A laser scanner looks out through a level slot, 25 mm high, in a folded 2 mm aluminium guard on an outdoor robot. The slot's upper and lower edges each need a brim that keeps rain and low sun off the scanner's window and never enters the slot; that makes 300 a year. Seen from above, with y = 0 on the tower's axis and the front at −y, the guard is 140 mm wide back from y = −80. From there it narrows to a flat front, 72 mm wide at y = −108, and its bends have an outside radius of 4 mm. The slot runs round the front and ends at y = −28 on both sides.

The beam is level, so the brim can be a flat plate lying at the slot's very edge without taking any of the view. It is laser-cut from 2 mm 5052-H32, the guard's own alloy and thickness, which makes for an even weld; powder coating follows.

The inner edge copies the guard's outline with its 4 mm corners, so the piece locates itself in plan and the weld has no gap to fill. Nothing on it sets its height: a 25 mm spacer bar, put through the slot, holds both brims flush with the slot's edges while they are tacked. The brim stands out 34 mm at the front and 29 mm at the sides. Its ends taper back to y = −22, which is 6 mm behind the end of the slot, so the whole opening is covered.

Low sun it does not keep off. With 34 mm of brim over a 25 mm slot, sun lower than about 36° still shines in at the front; to stop it down to 10°, the brim would have to stand out 142 mm. No brim that leaves the level view free can stop a sun on the horizon, so that need stays unmet, and the lead engineer has to choose before the brim is cut. Either the scanner must be one that works with direct sun on its window, and the brim stays at 34 mm, or the brim grows to 142 mm and still lets in the sun below 10°. The first is the one to take, as the scanner has to bear the lowest sun in either case.

Welded on edge to the thin sheet, the plate also stiffens the guard where the slot has cut it through. The free front corners are rounded to 4 mm for people who reach past. The outline is symmetrical, so one blank serves above and below.

The model, in build123d:

```python
"""Guard brim."""

from build123d import *

THIN = 2
TOWER_X = 68
TOWER_Y = 47
TOWER_CORNER = 18
GUARD_NOSE = -108
GUARD_FLAT = 36
GUARD_SHOULDER = -80
BRIM = [(50, -142), (99, -90), (99, -40), (70, -22)]


def mirrored(half):
    """A whole outline from its half at +x."""
    return [*half, *((-x, y) for x, y in reversed(half))]


def corners_at(sketch, *points):
    return [sketch.vertices().sort_by_distance((*p, 0))[0] for p in points]


def outline(plane, points, radius=0):
    """A polygon, its corners rounded."""
    with BuildSketch(plane) as sketch:
        Polygon(*points, align=None)
        if radius:
            fillet(sketch.vertices(), radius)
    return sketch.sketch


def guard_line():
    return mirrored([(TOWER_X + THIN, TOWER_Y - TOWER_CORNER), (TOWER_X + THIN, GUARD_SHOULDER), (GUARD_FLAT, GUARD_NOSE)])[::-1]


with BuildPart() as brim:
    with BuildSketch() as plan:
        Polygon(*mirrored(BRIM[:-1] + [(BRIM[-1][0] + 3, BRIM[-1][1])]), align=None)
        fillet(corners_at(plan, *mirrored(BRIM[:-1])), 4)
    extrude(amount=THIN)
    extrude(outline(Plane.XY, guard_line(), 2 * THIN), THIN, mode=Mode.SUBTRACT)

result = brim.part
```
